Cables and an air hose run through a hollow robot arm, and its open flank needs a cover against cardboard dust. With the elbow axis as zero, the opening follows these arcs in turn, joined by tangents (x, y, radius in mm; minus means hollow): -125, 36, 11; -56, 33, 11; 0, 0, -43; 64, 25, 11; 342, -201, -208; 490, 8, 14; 240, -318, 392; 95, -5, 92; -70, 35, 52. The rim round it is 7.3 mm wide at its narrowest. It has M3 threads, 8 mm deep, at (-140, 36), (-70, 91), (64, 10), (95, 91), (280, 76), (342, 3) and (508, 8). A boss of 58 mm diameter stands proud round the elbow axis, and a fork sweeps past 4 mm from the flank. The cover bears no load. Forty are needed yearly.

Only 4 mm lies between the flank and the passing fork, and screw heads must fit in it too. A flat sheet 1.9 mm thick with M3 button heads of 1.65 mm takes 3.55 mm, so the fork clears it by about 0.45 mm. A folded rim or a plate of 2.5 mm wouldn't pass.

The outline is the opening's own, enlarged by 7.8 mm. This covers the threads and ends 0.2 mm or more inside the arm's edge, except along the underside, where up to 0.5 mm stands out. Round the elbow the same offset leaves a hollow of 35.2 mm radius, 6 mm clear of the boss.

Seven holes of 3.4 mm match the threads, and their play takes up small errors of position. The cover is laser-cut from 5052 with its holes in one go, then painted. It needs no bend, since the screws hold it flat against the rim.

The part in CadQuery (millimetres):

```python
"""Arm cover."""

import math
import cadquery as cq

CLEAR = {3: 3.4, 4: 4.5, 5: 5.5, 6: 6.6, 8: 9, 10: 11}
SHEET = 1.9


def belt(*circles):
    """An outline like a belt, anticlockwise round circles (x, y, r); it passes inside those whose r is negative."""
    spans = []
    for (x0, y0, r0), (x1, y1, r1) in zip(circles, circles[1:] + circles[:1]):
        along = math.atan2(y1 - y0, x1 - x0)
        out = along - math.acos((r0 - r1) / math.hypot(x1 - x0, y1 - y0))
        c, s = math.cos(out), math.sin(out)
        spans.append(((x0 + c * r0, y0 + s * r0), (x1 + c * r1, y1 + s * r1)))
    outline = cq.Workplane("XY").moveTo(*spans[0][0])
    for (_, b), (c, _) in zip(spans, spans[1:] + spans[:1]):
        outline = outline.lineTo(*b)
        if math.dist(b, c) > 1e-6:
            outline = outline.tangentArcPoint(c, relative=False)
    return outline.close()


def grown(circles, by):
    return [(x, y, r + by) for x, y, r in circles]


ARM_TOP = ((240, -318, 400), (95, -5, 100), (-70, 35, 60))
ARM_ROOM = ((-125, 36, 11), (-56, 33, 11), (0, 0, -43), (64, 25, 11), (342, -201, -208), (490, 8, 14), *grown(ARM_TOP, -8))
ARM_COVER_SCREWS = [(-140, 36), (-70, 91), (64, 10), (95, 91), (280, 76), (342, 3), (508, 8)]

result = (
    belt(*grown(ARM_ROOM, 7.8))
    .extrude(-SHEET)
    .pushPoints(ARM_COVER_SCREWS)
    .hole(CLEAR[3])
)
```
